- Main half of a snap switch's body: holds terminals, guides moving parts. UL 94 V-0; 1,000,000 a year.
- Datum: body's middle; x toward the tabs, y toward the button, z toward the cover.
- Body 27.8×15.9 mm; this half spans z −5.15 to 2.15. Mounting holes 3.1 mm at ±(11.1, 5.15), the negative one 3.4 long.
- Cover pins: 1.4 mm, at (−12.2, 5.8), (6.9, 5.7), (−5, −5.6), (10.8, −5.8), with 2×0.9 mm heads behind, below the surface.
- Terminals: 0.5 mm strip, 6.4 wide. Two run (4.8, 2), (9.5, 2), (11.5, 0), (24.2, 0), shifted in y by 0.7 and −3.8. One runs (−1, −2.75), (2, −2.75), (2, −11.1); its anchor, 5.2 mm wide, reaches back from (−1, −2.75) to x −4.8. Each is pushed along −x with 45 N.
- Lever tail: swings 7.6 mm round (−3.6, −0.4). Leaf tip: x 8.4. Both 6 mm wide.
- Actuator: x −9.1; stem 2.8×4 mm; foot 7.6 mm along z, y 2.7 to 5.6; travel 2.4 mm.

Everything is laid in from the cover's side, so the case is a straight-pull moulding with all its slots open at the seam. PBT-GF30 V0 meets the fire rule and keeps small slots stiff.

- The terminal slots are 0.7 mm wide at the seam. Three pairs of crush ribs in each leave 0.44 mm for the 0.5 mm strip and grip it without play. The ribs are pointed to lead the strip in.
- In the cranked slots the rib behind the slant takes the 45 N. Crushed by 0.03 mm it bears on a band 0.30 mm wide: 45 / 0.707 / (0.30 × 4.35) = 49 MPa, which this resin stands. The slot's wall is 0.1 mm behind.
- The chamber's wall follows the lever's tail at 0.3 mm, and a block stands 0.3 mm beyond the leaf's tip. Both parts stay in place until their spring is hooked in.
- A groove 0.7 mm deeper than the chamber guides the actuator's foot, and its ends set the 2.4 mm travel.
- Pin holes are 1.6 mm, so that all four pins enter. Counterbores 1.1 mm deep hide the heads.

The part in FreeCAD (millimetres):

```python
"""Switch case."""

from math import copysign, cos, radians, sin, sqrt, tan
import FreeCAD as App
import Part
from FreeCAD import Vector

DRAFT = 0.5
BODY_L, BODY_H, BODY_T = 27.8, 15.9, 10.3
HOLE_D, HOLE_L, HOLE_X, HOLE_Y = 3.1, 3.4, 11.1, 5.15  # the far hole is oblong
ACTUATOR_X = HOLE_X - 20.2
HOLES = [(HOLE_X, HOLE_Y), (-HOLE_X, -HOLE_Y)]
SEAM, CORNER_R, HOLE_CORNER_R = 2.15, 1.6, 2.8
CASE_WALL, BOSS_R, PIN_BOSS, SLOT_W = 1.3, 2.6, 1.6, 0.7
ROOF_Y, END_BLOCK, SUPPORT_X, JAW = 5.6, 8.7, -5, 1.1  # edges of the chamber
PINS = [(-12.2, 5.8), (6.9, 5.7), (SUPPORT_X, -5.6), (10.8, -5.8)]
PIN_HOLE = 1.6
HEAD_D = 2
HEAD_SEAT = 1.1 - BODY_T / 2
STRIP_T, STRIP_W, BEND_R = 0.5, 6.4, 0.5
NC_Y, NO_Y, TAB_END = 0.7, -3.8, 24.2
CRANK, CRANK_X, TERMINAL_START = 2, 11.5, 4.8
TERMINAL_PATH = [(TERMINAL_START, CRANK), (CRANK_X - CRANK, CRANK), (CRANK_X, 0), (TAB_END, 0)]
COM_X, COM_Y, COM_END = 2, -11.1, 10.4
RUN_Y, RUN_START = -2.75, -1  # inside the case
COM_PATH = [(RUN_START, RUN_Y), (COM_X, RUN_Y), (COM_X, COM_Y), (COM_END, COM_Y)]
CHAMBER_Z = STRIP_W / 2  # case and cover close on the terminals' edges
CRUSH_D, CRUSH, CRUSH_LEAD = 0.8, 0.03, 1
GRIPS = [(x, tab + y, angle) for tab in (NC_Y, NO_Y) for x, y, angle in ((9.15, CRANK, 0), (CRANK_X - CRANK / 2, CRANK / 2, -45), (13.2, 0, 0))]
GRIPS += [(0.8, RUN_Y, 0), (COM_X, -4.1, 90), (COM_X, -7.3, 90)]
FIXED_H = 1
MOVING_H = 0.7
FORK_PLAY = 0.3
LEAF_T = 0.15
LEAF_Y = NC_Y + CRANK - STRIP_T / 2 - FIXED_H - MOVING_H - LEAF_T / 2
LEVER_T = 0.3
LEVER_L = 7.6
LEVER_RISE = 27
LEVER_X, LEVER_Y = -3.6, LEAF_Y - 1.1  # the spring's line never falls this low, so the lever always comes back
STEM_W = 2.8
FOOT_T = 7.6
GUIDE_PLAY = 0.1
ACTUATOR_RANGE = 2.4
GROOVE_Z = FOOT_T / 2 + GUIDE_PLAY
NOSE_OFF, NOSE_ARM = (STEM_W + LEVER_T) / 2, LEVER_X - ACTUATOR_X
NOSE_Y = LEVER_Y + NOSE_ARM * tan(radians(LEVER_RISE)) + NOSE_OFF / cos(radians(LEVER_RISE))


def rounded(corners, bulge=None):
    """An outline on the seam, with corners (x, y, radius). With bulge, its closing side is an arc through that point."""
    points = [Vector(x, y, SEAM) for x, y, r in corners]
    turns = []
    for i, corner in enumerate(points):
        r = corners[i][2]
        if not r:
            turns.append((corner, None, corner))
            continue
        before = (points[i - 1] - corner).normalize()
        after = (points[(i + 1) % len(points)] - corner).normalize()
        half = before.getAngle(after) / 2
        setback = r / tan(half)
        middle = corner + (before + after).normalize() * (r / sin(half) - r)
        turns.append((corner + before * setback, middle, corner + after * setback))

    edges = []
    for i, (start, middle, end) in enumerate(turns):
        last = turns[i - 1][2]
        if i == 0 and bulge:
            edges.append(Part.Arc(last, Vector(bulge[0], bulge[1], SEAM), start).toShape())
        else:
            edges.append(Part.LineSegment(last, start).toShape())
        if middle:
            edges.append(Part.Arc(start, middle, end).toShape())
    return Part.Wire(edges)


def drafted(outline, depth):
    """The solid below an outline on the seam, narrowing downwards by the draft."""
    end = outline.makeOffset2D(-depth * tan(radians(DRAFT)), 2).Wires[0]
    return Part.makeLoft([outline, end.translated(Vector(0, 0, -depth))], True, True)


def drafted_block(x, y, length, width, depth):
    """The same below a rectangle, centred on x, y."""
    inset = depth * tan(radians(DRAFT))
    # the wedge narrows along its y, which is then turned downwards
    block = Part.makeWedge(
        -length / 2, 0, -width / 2, -width / 2 + inset, -length / 2 + inset,
        length / 2, depth, width / 2, width / 2 - inset, length / 2 - inset,
    )
    return block.rotated(Vector(0, 0, 0), Vector(1, 0, 0), -90).translated(Vector(x, y, SEAM))


def body_outline():
    x, y = BODY_L / 2, BODY_H / 2
    return rounded([(-x, -y, HOLE_CORNER_R), (x, -y, CORNER_R), (x, y, HOLE_CORNER_R), (-x, y, CORNER_R)])


def edge_view(path, width):
    """A terminal seen on edge: a band of that width, bent along path."""
    corners = []
    # along one side of the path, and back along the other
    for run in (path, path[::-1]):
        points = [Vector(x, y, 0) for x, y in run]
        ways = [(b - a).normalize() for a, b in zip(points, points[1:])]
        sides = [Vector(way.y, -way.x, 0) * (width / 2) for way in ways]
        start, end = points[0] + sides[0], points[-1] + sides[-1]
        corners.append((start.x, start.y, 0))
        for i, corner in enumerate(points[1:-1]):
            tip = corner + (sides[i] + sides[i + 1]) * (1 / (1 + ways[i].dot(ways[i + 1])))
            turn = ways[i].cross(ways[i + 1]).z
            corners.append((tip.x, tip.y, BEND_R + STRIP_T / 2 + copysign(width / 2, turn)))
        corners.append((end.x, end.y, 0))
    return rounded(corners)


def chamber():
    """The room for the mechanism, alike in case and cover."""
    y, shelf = BODY_H / 2 - CASE_WALL, BOSS_R - HOLE_Y
    guide, under_run = STEM_W / 2 + GUIDE_PLAY, RUN_Y - STRIP_T / 2
    top_pin_x, top_pin_y = PINS[1]
    # the wall follows the lever's tail, and keeps the lever in its notch until the spring is hooked in
    reach = LEVER_L + FORK_PLAY
    tail_low = (LEVER_X - sqrt(reach**2 - (shelf - LEVER_Y) ** 2), shelf)
    # it ends inside the groove of the actuator's foot, which opens the corner above
    tail_high = (ACTUATOR_X, LEVER_Y + sqrt(reach**2 - (ACTUATOR_X - LEVER_X) ** 2))
    room = [
        tail_low, (BOSS_R - HOLE_X, shelf), (BOSS_R - HOLE_X, -y),
        # the block that the anchor lies on, and the one that holds the common terminal's bend
        (SUPPORT_X - PIN_BOSS, -y), (SUPPORT_X - PIN_BOSS, under_run), (SUPPORT_X + PIN_BOSS, under_run), (SUPPORT_X + PIN_BOSS, -y),
        (COM_X - 1.8, -y), (COM_X - 1.8, RUN_Y + JAW), (COM_X + 1.5, RUN_Y + JAW), (COM_X + 1.5, -y),
        # the end block, just beyond the leaf's tip
        (END_BLOCK, -y), (END_BLOCK, top_pin_y - PIN_BOSS), (top_pin_x - PIN_BOSS, top_pin_y - PIN_BOSS), (top_pin_x - PIN_BOSS, y),
        # the roof over the actuator's foot
        (ACTUATOR_X + guide + CASE_WALL, y), (ACTUATOR_X + guide + CASE_WALL, ROOF_Y), (ACTUATOR_X, ROOF_Y),
        tail_high,
    ]
    corners = [(px, py, 0.6 if abs(py) > ROOF_Y + 0.5 else 0) for px, py in room]
    return rounded(corners, bulge=(LEVER_X - reach, LEVER_Y))


def terminal_slots():
    paths = [[(x, y + tab) for x, y in TERMINAL_PATH] for tab in (NC_Y, NO_Y)]
    return [edge_view(path, SLOT_W) for path in paths + [COM_PATH]]


def foot_groove():
    """Guides the actuator's foot, and stops it at each end."""
    length = ROOF_Y - NOSE_Y + STEM_W / 2 + ACTUATOR_RANGE
    return drafted_block(ACTUATOR_X, ROOF_Y - length / 2, STEM_W + 2 * GUIDE_PLAY, length, SEAM + GROOVE_Z)


def mounting_holes():
    x, y = HOLES[0]
    hole = Part.makeCylinder(HOLE_D / 2, 2 * BODY_T, Vector(x, y, -BODY_T))

    x, y = HOLES[1]
    r, half = HOLE_D / 2, (HOLE_L - HOLE_D) / 2
    a, b = Vector(x - half, y - r, -BODY_T), Vector(x + half, y - r, -BODY_T)
    c, d = Vector(x + half, y + r, -BODY_T), Vector(x - half, y + r, -BODY_T)
    oblong = Part.Wire([
        Part.LineSegment(a, b).toShape(),
        Part.Arc(b, Vector(x + half + r, y, -BODY_T), c).toShape(),
        Part.LineSegment(c, d).toShape(),
        Part.Arc(d, Vector(x - half - r, y, -BODY_T), a).toShape(),
    ])
    return [hole, Part.Face(oblong).extrude(Vector(0, 0, 2 * BODY_T))]


case = drafted(body_outline(), SEAM + BODY_T / 2)
case = case.makeFillet(0.3, [e for e in case.Edges if e.CenterOfMass.z < -BODY_T / 2 + 0.01])

case = case.cut(drafted(chamber(), SEAM + CHAMBER_Z))
for slot in terminal_slots():
    case = case.cut(drafted(slot, SEAM + CHAMBER_Z))
case = case.cut(foot_groove())

# the guide of the actuator's stem
stem_guide = drafted_block(ACTUATOR_X, ROOF_Y, STEM_W + 2 * GUIDE_PLAY, BODY_H / 2 + ROOF_Y, 2 * SEAM)
case = case.cut(stem_guide).removeSplitter()

# crush ribs, pointed to lead the terminals in
rib_h = CHAMBER_Z + SEAM
rib = Part.makeCylinder(CRUSH_D / 2, rib_h - CRUSH_LEAD).fuse(
    Part.makeCone(CRUSH_D / 2, CRUSH_D / 4, CRUSH_LEAD, Vector(0, 0, rib_h - CRUSH_LEAD))
)
rib_y = (STRIP_T + CRUSH_D - 2 * CRUSH) / 2
ribs = []
for x, y, angle in GRIPS:
    for side in (-rib_y, rib_y):
        turned = rib.translated(Vector(0, side, 0)).rotated(Vector(0, 0, 0), Vector(0, 0, 1), angle)
        ribs.append(turned.translated(Vector(x, y, -CHAMBER_Z)))
case = case.fuse(ribs).removeSplitter()

for x, y in PINS:
    case = case.cut(Part.makeCylinder(PIN_HOLE / 2, 2 * BODY_T, Vector(x, y, -BODY_T)))
    case = case.cut(Part.makeCylinder((HEAD_D + 0.2) / 2, BODY_T + HEAD_SEAT, Vector(x, y, -BODY_T)))
case = case.cut(mounting_holes())

result = case.removeSplitter()
Part.show(result)
```
